In the side of a camera head, this gear passes the pan motor's drive from one large gear to the next.

- Both neighbours have 60 teeth, module 0.5, 20° pressure angle. Their axes lie 20.5 mm to either side of this gear's axis, in one line.
- It turns on a fixed 3 mm steel pin.
- Room along the pin: 3.9 mm between two flat walls. From the inner wall, one neighbour's teeth lie at 0.2 to 3.7 mm, the other's at 0.9 to 3.7 mm.
- Tooth force: up to 51 N, when the pan clutch slips; both directions.
- Speed: about 18 rpm at the neighbours' 40° a second, intermittent.
- Greased, in dry gas.
- 150 a year.

Centres of 20.5 mm with 60-tooth neighbours leave 22 teeth. As an idler it does not change the ratio.

I make it 3.5 mm wide, which covers both neighbours' teeth and leaves 0.2 mm to each wall. The narrower neighbour engages over 2.8 mm, so the root stress is 51 / (2.8 × 0.5 × 0.33) = 110 MPa. An idler's teeth bend both ways each turn, but this load comes only when the clutch slips.

Both neighbours push it the same way, so the pin carries 2 × 51 = 102 N, or 102 / (3 × 3.5) = 10 MPa in the bore. Brass C360 stands that on a greased steel pin at this speed, so the gear needs no bush. The bore is 3.05 mm, with a small lead-in. Bar is turned, hobbed and parted off.

CAD program (FreeCAD, mm):

```python
"""Small idler."""

import FreeCAD as App
import Part
from FreeCAD import Vector
from math import acos, cos, degrees, pi, radians, sin, tan

RUN = 0.05
LEAD = 0.3
HEAD_M = 0.5
HEAD_IDLER = 22
PAN_IDLER_W = 3.5
PAN_PIN = (3, 8)


def polar(r, angle):
    return Vector(r * cos(radians(angle)), r * sin(radians(angle)), 0)


def seat(shape, d, depth):
    """A bore with a lead-in."""
    shape = shape.cut(Part.makeCylinder(d / 2, depth))
    return shape.cut(Part.makeCone(d / 2 + LEAD, d / 2, LEAD))


def backlash(module):
    return 0.08 * module


def flank(module, teeth):
    """Radii and half angles of an involute tooth of 20 degrees: root, start of the flank, middle, tip."""
    pitch, pressure = module * teeth / 2, radians(20)
    base, root, tip = pitch * cos(pressure), pitch - 1.25 * module, pitch + module
    involute = lambda r: tan(acos(min(base / r, 1))) - acos(min(base / r, 1))
    half = lambda r: degrees((pi * module / 2 - backlash(module)) / (2 * pitch) + involute(pitch) - involute(r))
    start = max(base, root + 0.25 * module)
    return [(root, half(start) + degrees(0.2 * module / root))] + [(r, half(r)) for r in (start, (start + tip) / 2 - 0.1 * module, tip)]


def tooth_edges(module, teeth, angle):
    points = [polar(r, angle - half) for r, half in flank(module, teeth)] + [polar(r, angle + half) for r, half in flank(module, teeth)[::-1]]
    return [Part.LineSegment(*points[:2]).toShape(), Part.Arc(*points[1:4]).toShape(),
            Part.Arc(points[3], polar(module * (teeth / 2 + 1), angle), points[4]).toShape(),
            Part.Arc(*points[4:7]).toShape(), Part.LineSegment(*points[6:]).toShape()]


def gear(module, teeth):
    """A spur gear's outline, with a tooth on +x."""
    (root, half), step, edges = flank(module, teeth)[0], 360 / teeth, []
    for k in range(teeth):
        edges += tooth_edges(module, teeth, k * step)
        edges.append(Part.Arc(*(polar(root, k * step + a) for a in (half, step / 2, step - half))).toShape())
    return Part.Face(Part.Wire(edges))


module = HEAD_M
teeth = HEAD_IDLER
width = PAN_IDLER_W
bore = PAN_PIN[0] + RUN

wheel = gear(module, teeth).extrude(Vector(0, 0, width))
wheel = seat(wheel, bore, width)

result = wheel
Part.show(result)
```
